This is the last part of a robot's wrist, to which customers bolt their grippers. Datum: the last reducer's output face, measured outward along its axis.
- Reducer: the output is 40 mm across, stands 3 mm proud of its case and serves as the pilot; six M5 threads on a 22 mm circle; one 4 mm pin at 15.5 mm from the axis. Screws can only be driven from the tool's side.
- Fixed sleeve round it: 75 mm outside, ends at 31 mm. Its lip seal, for a 50 mm shaft, lies from 24 to 31 mm and holds the grease in. The rim of its end has a half-round notch, 6 mm wide, at the same angle as the reducer's pin when the axis stands at zero; a gauge pin laid in it and in a like notch in the flange finds that zero.
- Tool face: at 46 mm, to ISO 9409-1-50-4-M6, which means a 63 mm spigot, a 31.5 mm recess, four M6 on a 50 mm circle and a 6 mm pin hole.

Load: 12 kg with its centre 100 mm ahead, and 48 N m of twist at peak. Tools are changed often. Dust and splashes. 300 a year.

Threads that are used at every tool change and a journal for a lip seal both speak for steel. I turn the flange from tempered 42CrMo4 bar, so nothing warps after machining, and black it.

From the tool side it has the 63 mm spigot, 6 mm long, then a disc of 75 mm that matches the sleeve and stands 1 mm off it, then the 50 mm journal for the seal. A 40 mm bore, 2.5 mm deep, centres it on the reducer.

The screws have to come through the tool face, so I hide them in the standard recess and make that 11.5 mm deep. The M5 heads are 5 mm high, which leaves 6.5 mm for a tool's own centring spigot. On their 22 mm circle they reach 15.25 mm from the axis, just inside the recess's 15.75.

The M6 threads are blind, 9 mm deep. Their drill points stop about 1 mm short of the disc's back, so no tool screw opens a way to the seal.

The model, in CadQuery:

```python
"""Tool flange. z runs inward along the last axis, J6: the reducer's output face, the brief's datum, lies at z = -104, and the tool face at z = -150."""

import math
import cadquery as cq


def pilot(seat):
    """What slides into an H7 seat: an h7 spigot, drawn at their mean play."""
    return seat - FIT


M5_CLEAR = 5.5
M6_PITCH, M6_DRILL = 1, 5
DRILL_POINT, RUN_OUT = 140, 3  # degrees; pitches drilled past a blind thread
FIT = 0.03
LEAD = 0.5
GAUGE_PIN = 6
SMALL_DOWEL = (4, 10)
SLEEVE_D = 75
SLEEVE_END = -135
J6_OUT_FACE = -104
J6_OUT_D = 40
TOOL_FACE, TOOL_JOURNAL, TOOL_SPIGOT, TOOL_RECESS, J6_PILOT = -150, 50, 6, 11.5, 2.5  # tool flange: ISO 9409-1-50-4-M6; the screws' heads leave 6.5 of the recess free

SHOULDER = TOOL_FACE + TOOL_SPIGOT
RECESS_FLOOR = TOOL_FACE + TOOL_RECESS
INNER_END = J6_OUT_FACE + J6_PILOT
SPIGOT_R, SLEEVE_R, JOURNAL_R = pilot(63) / 2, SLEEVE_D / 2, TOOL_JOURNAL / 2
RECESS_R, BORE_R, J6_OUT_R = 31.5 / 2, 10 / 2, J6_OUT_D / 2

# The turned body, with every sharp edge broken
outside = [
    (SPIGOT_R - LEAD, TOOL_FACE),
    (SPIGOT_R, TOOL_FACE + LEAD),
    (SPIGOT_R, SHOULDER),
    (SLEEVE_R - LEAD, SHOULDER),
    (SLEEVE_R, SHOULDER + LEAD),
    (SLEEVE_R, SLEEVE_END - 1 - LEAD),
    (SLEEVE_R - LEAD, SLEEVE_END - 1),
    (JOURNAL_R, SLEEVE_END - 1),
    (JOURNAL_R, INNER_END - LEAD),
    (JOURNAL_R - LEAD, INNER_END),
]
inside = [
    (RECESS_R + LEAD, TOOL_FACE),
    (RECESS_R, TOOL_FACE + LEAD),
    (RECESS_R, RECESS_FLOOR),
    (BORE_R + LEAD, RECESS_FLOOR),
    (BORE_R, RECESS_FLOOR + LEAD),
    (BORE_R, J6_OUT_FACE - LEAD),
    (BORE_R + LEAD, J6_OUT_FACE),
    (J6_OUT_R, J6_OUT_FACE),
    (J6_OUT_R, INNER_END - LEAD),
    (J6_OUT_R + LEAD, INNER_END),
]
body = (
    cq.Workplane("XZ")
    .polyline(outside + inside[::-1])
    .close()
    .revolve(360, (0, 0, 0), (0, 1, 0))
)

# Blind M6 threads in the tool face
core, drilled = M6_DRILL / 2, 9 + RUN_OUT * M6_PITCH
tap = (
    cq.Workplane("XZ")
    .polyline([
        (0, 0),
        (3, 0),
        (3, 9),
        (core, 9),
        (core, drilled),
        (0, drilled + core / math.tan(math.radians(DRILL_POINT / 2))),
    ])
    .close()
    .revolve(360, (0, 0, 0), (0, 1, 0))
    .val()
)
tool_taps = (
    cq.Workplane("XY", origin=(0, 0, TOOL_FACE))
    .polarArray(25, 45, 360, 4)
    .eachpoint(lambda loc: tap.moved(loc))
)

# The tool's pin
tool_pin = cq.Workplane("XY", origin=(25, 0, TOOL_FACE)).circle(6 / 2).extrude(9)

# Clearance holes for the M5 screws into the reducer
flange_holes = (
    cq.Workplane("XY", origin=(0, 0, RECESS_FLOOR))
    .polarArray(11, 0, 360, 6)
    .circle(M5_CLEAR / 2)
    .extrude(J6_OUT_FACE - RECESS_FLOOR)
)

# The hole for one half of a dowel: the head stops short of its floor
j6_dowel_hole = (
    cq.Workplane("XY", origin=(0, 15.5, J6_OUT_FACE))
    .circle(SMALL_DOWEL[0] / 2)
    .extrude(-(SMALL_DOWEL[1] / 2 + LEAD))
)

# One of two notches that face each other across a joint; at the axis's zero a gauge pin drops into both
flange_notch = (
    cq.Workplane("XY", origin=(0, SLEEVE_D / 2 + 9 / 2, SHOULDER))
    .slot2D(9 + GAUGE_PIN, GAUGE_PIN, 90)
    .extrude(SLEEVE_END - 0.5 - SHOULDER)
)

result = (
    body.cut(tool_taps)
    .cut(tool_pin)
    .cut(flange_holes)
    .cut(j6_dowel_hole)
    .cut(flange_notch)
)
```
